Design the propeller for the anticlockwise rotors of an indoor quadcopter, seen from above; each craft has two, so 4,000 are needed a year. It sits on a flat boss 10 mm across, round a 5 mm shaft that stands 13 mm above the boss, and is clamped by a locknut 6 mm high with an 11.8 mm flange. It must give 2 N in hover near 11,400 rpm and 10 N at full throttle for at most 0.11 N m, survive 27,000 rpm, and stay within 80 mm of the shaft's axis and between the boss's face and 12 mm above it.

A twisted blade that repeats 4,000 times a year is a moulding. PA6 with 30% glass keeps it stiff and tough.

Three blades reach a radius of 63 mm. Their angle falls from 28° at the root to 12° at the tip, which keeps the pitch between 84 and 92 mm over the outer 25 mm. The underside of each section is flat, and both edges have a 0.9 mm land, so that the melt fills them.

Spin and lift both load the root. A blade of about 1.1 g, with its centre 32 mm out, pulls 0.0011 × 0.032 × 2,827² = 280 N at 27,000 rpm. On about 12 mm² of root that is 23 MPa, before bending. At full throttle each blade lifts 3.3 N about 40 mm beyond the hub. That bends the root by 3.3 × 40 = 132 N mm, and on a modulus of about 3.3 mm³ it adds 40 MPa on the underside, 63 MPa in all.

A sharp corner between blade and hub could double the stress to about 126 MPa, and damp PA6 with 30% glass breaks near 100 MPa. So the corner has a radius of 0.7 mm under each blade and 0.4 mm above it. That brings the peak on the underside down to about 1.4 × 63 = 88 MPa, which leaves 12 MPa.

The hub is 13 mm across, wider than the nut's flange, and 6.5 mm high. With the nut it uses 12.5 of the shaft's 13 mm. Its side has 1° of draft, and the bore is 5.1 mm. Under the blades the lower half of the mould forms the side, up to 4.7 mm above the boss. A plain cone would widen there by 0.08 mm on its way down and catch the steel. So at each blade the hub stands about 0.2 mm further out, and narrows by 1° both ways from the blade: down to the boss and up to the nut.

The part in CadQuery (millimetres):

```python
"""Propeller CCW."""

import cadquery as cq
from math import radians, tan

BLADES, HUB_D, HUB_H, HUB_BORE, DRAFT = 3, 13, 6.5, 5.1, 1
BLADE_Z, BLADE_EDGE = 0.9, 0.9  # height of the trailing edge; a land at both edges lets the mould fill
BLADE = [(4.5, 3.4, -3.6, 28, 2), (11, 4.2, -4.6, 28, 1.9), (19, 5.2, -6.2, 26, 1.8), (28, 5.6, -7.2, 23, 1.7), (38, 5.4, -7.2, 20, 1.55),
         (48, 4.2, -6.6, 17, 1.4), (57, 1.8, -5.8, 14, 1.3), (63.2, -1.6, -5, 12, 1.15)]
ROOT_RADII, ROOT_OUT = (0.7, 0.4), 0.2  # under and above a blade; how far the hub stands out there
ROOT = [(0, 0), (0.35, 0.7), (0.68, 0.95), (0.9, 0.75), (1, 0.2)]  # share of the root's width, and how full the blade is there


def blade_section(radius, lead, trail, pitch, thick, sense):
    """A flat-bottomed aerofoil."""
    rise = (lead - trail) * tan(radians(pitch))
    at = lambda share, lift: (sense * (trail + share * (lead - trail)), BLADE_Z + share * rise + lift)
    return (
        cq.Workplane("YZ", origin=(radius, 0, 0))
        .polyline([at(0, BLADE_EDGE), at(0, 0), at(1, 0), at(1, BLADE_EDGE)])
        .spline([at(share, BLADE_EDGE + full * (thick - BLADE_EDGE)) for share, full in ((1, 0), (0.9, 0.65), (0.68, 1), (0.35, 0.7), (0, 0))])
        .wire()
        .val()
    )


def root_section(share, full, sense):
    """The hub's side at a blade: it narrows down and up from the blade, with a radius in both corners."""
    start, lead, trail, pitch, thick = BLADE[0]
    (low, high), y = ROOT_RADII, trail + share * (lead - trail)
    x, lean, short = ((HUB_D / 2 + ROOT_OUT) ** 2 - y ** 2) ** 0.5, HUB_H * tan(radians(DRAFT)), 1 - 0.5 ** 0.5
    underside = lambda out: BLADE_Z + (y - trail) * tan(radians(pitch)) + 0.08 * (x + out - start)  # it rises a little outward
    # Both radii end 0.05 inside the blade, so that the solids join
    under, over = underside(low) + 0.05, underside(high) + BLADE_EDGE + full * (thick - BLADE_EDGE) - 0.05
    bottom, top = under - low - HUB_H, over + high + HUB_H
    at = lambda out, z: (x + out, z)
    return (
        cq.Workplane("XZ", origin=(0, sense * y, 0))
        .polyline([at(0, over + high), at(-lean, top), at(-1, top), at(-1, bottom), at(-lean, bottom), at(0, under - low)])
        .threePointArc(at(short * low, under - short * low), at(low, under))
        .lineTo(*at(high, over))
        .threePointArc(at(short * high, over + short * high), at(0, over + high))
        .wire()
        .val()
    )


def around(part):
    """The part once per blade, about the hub's axis."""
    return cq.Workplane("XY").polarArray(0, 0, 360, BLADES).eachpoint(lambda loc: part.val().moved(loc))


sense = 1

blade = cq.Workplane(obj=cq.Solid.makeLoft([blade_section(*row, sense) for row in BLADE]))
root = cq.Workplane(obj=cq.Solid.makeLoft([root_section(*row, sense) for row in ROOT])).intersect(
    cq.Workplane("XY").box(2 * HUB_D, 2 * HUB_D, HUB_H, centered=(True, True, False))  # level with the hub's ends
)

hub = cq.Workplane(obj=cq.Solid.makeCone(HUB_D / 2, HUB_D / 2 - HUB_H * tan(radians(DRAFT)), HUB_H)).rotate(
    (0, 0, 0), (0, 0, 1), 180 / BLADES
)
prop = hub.union(around(blade)).union(around(root))

result = prop.cut(cq.Workplane("XY").circle(HUB_BORE / 2).extrude(HUB_H))
```
